- Frame of a plunger dial indicator; 20,000 a year, 25 g at most, 10 to 40 °C. Heights run from the outer face of a 1.4 mm back cover, angles from the cap.
- At 0° and 180°, height 6.8: two tubes in line, press seats 7.03 js6, 8 mm shoulders at radius 18.2; 100 N axially.
- Movement: 34.95 mm plate with its rear face at 14.8, 27.2 mm bridge behind. It turns ±2° for setting; two M1.6 × 3 pan-head screws hold it from behind (radius 15.4, 60° and 240°).
- Bezel, bore 37.5, turns over the front. A 0.4 mm wire ring at height 16.05, inner diameter 36.4, retains it. Its scale starts at 16.9.
- Back cover: three M1.6 × 5 screws, radius 15.6, at 90°, 210° and 330°.
- At -58°: M2.5 lock screw, height 12.9, down to radius 15; a 2 × 0.8 toe, height 8.7, down to radius 17.5.

The mass limit settles the metal: 5.9 cm³ weighs 16 g in aluminium 6061-T6 and 46 g in steel. The case is turned, milled, reamed and anodised.

- The outside is 37.4 mm, 0.1 under the bezel's bore, and the inside 28 mm, so the bridge can turn. The 4.7 mm wall gives the tubes 4.2 mm of seat.
- The two 7 mm bores face each other, so one reamer lines them up. Spot faces of 8.2 mm give the shoulders a flat stop on a round wall.
- A 35 mm recess centres the plate; an undercut clears its corner.
- The wire's groove has its floor at 36.4 mm and leaves 0.7 mm of wall to the recess.
- The movement's screws pass 1.8 mm curved slots. Their heads sit in 4.2 mm pockets under a 1.4 mm web, so 1.6 mm of screw reaches the plate.
- The top ends at 16.7, 0.2 mm short of the turning scale.

The model, in CadQuery:

```python
"""Case."""

from math import cos, radians, sin, tan
import cadquery as cq


def polar(r, angle, centre=(0, 0)):
    return centre[0] + r * cos(radians(angle)), centre[1] + r * sin(radians(angle))


SCREW_D = 1.6
SCREW_PITCH = 0.35
SCREW_HOLE = 1.8
STUD_THREAD = 2.5
CASE_D, CASE_BORE, CASE_TOP, CASE_EDGE, AXIS_Z = 37.4, 28, 16.7, 0.2, 6.8
BACK_T = 1.4
BACK_TAP_L = 4.5
BACK_SCREWS = [polar(15.6, angle) for angle in (90, 210, 330)]
MOUNT_R, MOUNT_ANGLES, MOUNT_SWING = 15.4, (60, 240), 2  # the slots that set the rack's mesh
POCKET_W, MOUNT_WEB = 4.2, 1.4
RECESS_D, UNDERCUT_D, GROOVE_W = 35, 35.3, 0.5  # the recess centres plate, dial and wave washer
CLIP_Z, CLIP_WIRE, CLIP_GROOVE_D = 16.05, 0.4, 36.4
CLIP_TOP = CLIP_Z + CLIP_WIRE / 2
CROSS_BORE, CROSS_MOUTH, SPOT_D, SPOT_X = 7, 7.2, 8.2, 18.2  # stem and upper guide are pressed home on spot faces
PLATE_Z = 14.8
LOCK_ANGLE = -58
LOCK_Z = 12.9
LOCK_STUD_L = 6
TOE_DROP = 4.2
TOE_HOLE = 2.4
TOE_DEPTH = 1.2


def rod(d, z0, z1):
    """A round step on the axis of the part being built."""
    return cq.Workplane("XY", origin=(0, 0, z0)).circle(d / 2).extrude(z1 - z0)


def blind_hole(d, depth):
    """A drilled hole with its 118 degree point."""
    return (
        cq.Workplane("XZ")
        .polyline([(0, 0), (d / 2, 0), (d / 2, -depth), (0, -depth - d / 2 / tan(radians(59)))])
        .close()
        .revolve(360, (0, 0, 0), (0, 1, 0))
    )


def tapped_hole(d, pitch, depth):
    """The thread, and the tap drill two pitches further."""
    return rod(d, -depth, 0).union(blind_hole(d - pitch, depth + 2 * pitch))


def radial(angle, r, z):
    """A plane that faces outward from the axis, with its y up."""
    return cq.Plane(
        origin=(*polar(r, angle), z),
        xDir=(*polar(1, angle + 90), 0),
        normal=(*polar(1, angle), 0),
    )


def arc_slot(angle, width, top):
    """A round-ended slot along the mounting circle, from z = 0 up to top."""
    start, end = angle - MOUNT_SWING, angle + MOUNT_SWING
    inner, outer = MOUNT_R - width / 2, MOUNT_R + width / 2
    return (
        cq.Workplane("XY")
        .moveTo(*polar(outer, start))
        .threePointArc(polar(outer, angle), polar(outer, end))
        .threePointArc(polar(width / 2, end + 90, polar(MOUNT_R, end)), polar(inner, end))
        .threePointArc(polar(inner, angle), polar(inner, start))
        .threePointArc(polar(width / 2, start - 90, polar(MOUNT_R, start)), polar(outer, start))
        .close()
        .extrude(top)
    )


case = rod(CASE_D, BACK_T, CASE_TOP).faces("<Z or >Z").edges().chamfer(CASE_EDGE)
clip_groove = (
    cq.Workplane("XY", origin=(0, 0, CLIP_TOP - GROOVE_W))
    .circle(CASE_D / 2 + 1)
    .circle(CLIP_GROOVE_D / 2)
    .extrude(GROOVE_W)
)
case = (
    case.cut(clip_groove)
    .cut(rod(CASE_BORE, 0, CASE_TOP + 1))
    .cut(rod(RECESS_D, PLATE_Z, CASE_TOP))
    .cut(rod(UNDERCUT_D, PLATE_Z, PLATE_Z + GROOVE_W))
)

for plane, x in (("YZ", SPOT_X), ("ZY", -SPOT_X)):
    spot = cq.Workplane(plane, origin=(x, 0, AXIS_Z))
    case = case.cut(spot.circle(SPOT_D / 2).extrude(1))
    case = case.copyWorkplane(spot).cskHole(CROSS_BORE, CROSS_MOUTH, 90, SPOT_X)

for width, top in ((POCKET_W, PLATE_Z - MOUNT_WEB), (SCREW_HOLE, PLATE_Z)):
    for angle in MOUNT_ANGLES:
        case = case.cut(arc_slot(angle, width, top))

back_hole = tapped_hole(SCREW_D, SCREW_PITCH, BACK_TAP_L).rotate((0, 0, 0), (1, 0, 0), 180)
for x, y in BACK_SCREWS:
    case = case.cut(back_hole.translate((x, y, BACK_T)))

lock = radial(LOCK_ANGLE, CASE_D / 2, LOCK_Z)
case = case.cut(cq.Workplane(lock).circle(STUD_THREAD / 2).extrude(-LOCK_STUD_L))
toe = radial(LOCK_ANGLE, CASE_D / 2, LOCK_Z - TOE_DROP)
case = case.cut(cq.Workplane(obj=blind_hole(TOE_HOLE, TOE_DEPTH).val().moved(toe.location)))

result = case
```
